Under the 3 mm deck of a three-wheeled sweeper, something must hold down the steering tower that stands on top.
- Datum: the steering axis, x left, y rearward, mm.
- The steering head, 70 across, passes through at the datum.
- Four M10 bolts come down from the tower at (−100, 22), (74, 26), (−50, 86) and (45, 86).
- Two fixed steering stops, pins 16 thick, stand down from here at (7.9, −54.4) and (7.9, 54.4). Each takes 1,090 N, 43 below.
- Frame tubes bound the room at y −68 and 102.
- The front wheel pushes the tower up with 3,200 N over bumps, at y 20 when it runs straight, and sideways with 320 N at the floor, 437 below the deck. A kerb pushes it back with 1,600 N, 297 below the deck.
- No access for a spanner from below once the wheel is in.

The wheel's push tries to lift the tower off the deck, so the bolts pull. They don't share it evenly, as all four stand behind the line of the push. Taken about the rear pair, the front pair pulls 3,200 × 66 / 62 = 3.4 kN, and the left one, nearer the axis, has 100/174 of that, about 2 kN. The side force adds 140 N·m, about another 800 N across bolts 174 mm apart, so that bolt pulls 2.8 kN in all. A kerb's 475 N·m pulls about 1.3 kN on a bolt. A 3 mm deck holds no useful thread, and loose nuts can't be reached.

I use a 10 mm S235 plate, laser-cut, then drilled and tapped M10, which gives one diameter of thread: about 210 mm² in shear × 135 N/mm² = 28 kN, ten times the worst pull. It is 236 mm wide and fills the 170 mm between the two frame tubes, so it can be welded to them as well as to the deck, and the load goes into the frame. Every bolt keeps at least 16 mm to the edge.

The stop pins sit in 16.3 mm holes right through, so the full thickness helps to hold them against 1,090 N × 43 mm = 47 N·m. The head's hole is 70.4 mm.

The model, in CadQuery:

```python
"""Head doubler."""

from math import asin, cos, degrees, radians, sin
import cadquery as cq

SIDES = -1, 1
WELD_GAP = 0.3  # round a bar or tube that is welded into a hole
TUBE = 40
REAR_Y = 1350
CROSS_YS = (70, 280, 560, 840, 1255, REAR_Y)
STEER_Y = 158
STEER_LOCK = 65
HEAD_LOWER_D = 70
STOP_R = 55
STOP_D = 16
STOP_ANGLE = STEER_LOCK + 2 * degrees(asin(STOP_D / 2 / STOP_R))
DOUBLER_W, DOUBLER_T = 236, 10
TOWER_BOLTS = [(-100, 22), (74, 26), (-50, 86), (45, 86)]


def polar(radius, angle):
    return radius * cos(radians(angle)), radius * sin(radians(angle))


front, back = CROSS_YS[0] + TUBE / 2 - STEER_Y, CROSS_YS[1] - TUBE / 2 - STEER_Y

result = (
    cq.Workplane("XY")
    .center(0, (front + back) / 2)
    .rect(DOUBLER_W, back - front)
    .extrude(DOUBLER_T)
    .edges("|Z")
    .fillet(4)
    .faces(">Z")
    .workplane(origin=(0, 0, 0))
    .hole(HEAD_LOWER_D + 0.4)
    .pushPoints(TOWER_BOLTS)
    .hole(10)
    .pushPoints([polar(STOP_R, s * STOP_ANGLE) for s in SIDES])
    .hole(STOP_D + WELD_GAP)
)
```
